- Two of these line the flat sides of a thin (1 mm) drum casing, and carry it on its tilt pivots.
- Datum: pivot axis; x toward the drum's mouth, y up.
- Casing: its flat side runs from y = 40 to y = -64 and curves away beyond.
- Cross wall: its front face is at x = -106. The plate is tied to it and to the casing.
- Trunnion: 45 mm pilot, and a flange 74 mm across on the plate's inner face, held by seven M5 × 8 screws through 4 mm of flange. They lie on a 30 mm radius at 45° steps, with the gap toward the cross wall, where cables leave.
- Cable studs, 9 mm at the foot, are welded on at x = -38, y = 21 and -21 on one side, and y = -43 on the other.
- Load: 120 N of weight, and 130 N·m if the head jams.
- 1,200 a year.

A jammed head loads each of the seven screws with 130 / (7 × 0.030) = 620 N. The 1 mm casing can't hold such threads, so this plate does: 4 mm of stainless 304, as deep as the screws reach past the flange.

It fills the casing's flat side, 104 mm high, and runs back to the cross wall, so the load goes into two welded edges and not into the thin skin alone. It ends 40 mm ahead of the pivot, just past the flange. The two front corners are rounded, 35 mm above and 50 mm below.

A window of 34 × 60 mm lies between pivot and cross wall, clear of the cable studs. The pilot's hole is 45.3 mm. With the flange's holes symmetrical above and below, one shape serves both sides turned over. It is laser-cut flat, and the seven threads are tapped in a jig.

CAD program (FreeCAD, mm):

```python
"""Side plate. It lines the shroud's straight side from the bulkhead; x runs along the drum from the pivot, y upward."""

import math
import FreeCAD as App
import Part
from FreeCAD import Vector

PLATE = 3
HEAVY = 4
PLAY = 0.3  # of a pilot in a laser-cut hole
PIVOT_BELOW, PIVOT_ALONG = 40, 125  # from the drum's axis and from the shroud's rear edge
SHROUD_FLAT = 204
SHROUD_CORNER = 100
BULKHEAD_Z = 16
SIDE_CORNERS, SIDE_WINDOW, SIDE_WINDOW_AT = (35, 50), (34, 60), (-70, -12)  # the plates that carry the trunnions
TILT_SEAL = (45, 55, 7)
TRUNNION_BOLT_R = 30


def polar(radius, angle):
    return radius * math.cos(math.radians(angle)), radius * math.sin(math.radians(angle))


TRUNNION_BOLTS = [polar(TRUNNION_BOLT_R, angle) for angle in range(-135, 136, 45)]  # the gap, where the leads pass, clocks the trunnion


def upright_edges(shape, x, y):
    """The edges along z that stand at this point."""
    return [e for e in shape.Edges
            if abs(e.BoundBox.ZLength - HEAVY) < 0.01
            and math.hypot(e.CenterOfMass.x - x, e.CenterOfMass.y - y) < 0.01]


rear, front = BULKHEAD_Z + PLATE - PIVOT_ALONG, PIVOT_BELOW
top, bottom = PIVOT_BELOW, PIVOT_BELOW + SHROUD_CORNER - SHROUD_FLAT

plate = Part.makeBox(front - rear, top - bottom, HEAVY, Vector(rear, bottom, 0))
for y, radius in zip((top, bottom), SIDE_CORNERS):
    plate = plate.makeFillet(radius, upright_edges(plate, front, y))

width, height = SIDE_WINDOW
window = Part.makeBox(width, height, HEAVY,
                      Vector(SIDE_WINDOW_AT[0] - width / 2, SIDE_WINDOW_AT[1] - height / 2, 0))
window = window.makeFillet(10, [e for e in window.Edges if e.BoundBox.ZLength > HEAVY / 2])

holes = [Part.makeCylinder((TILT_SEAL[0] + PLAY) / 2, HEAVY)]
for x, y in TRUNNION_BOLTS:
    holes.append(Part.makeCylinder(5 / 2, HEAVY, Vector(x, y, 0)))  # M5

result = plate.cut([window] + holes)
Part.show(result)
```
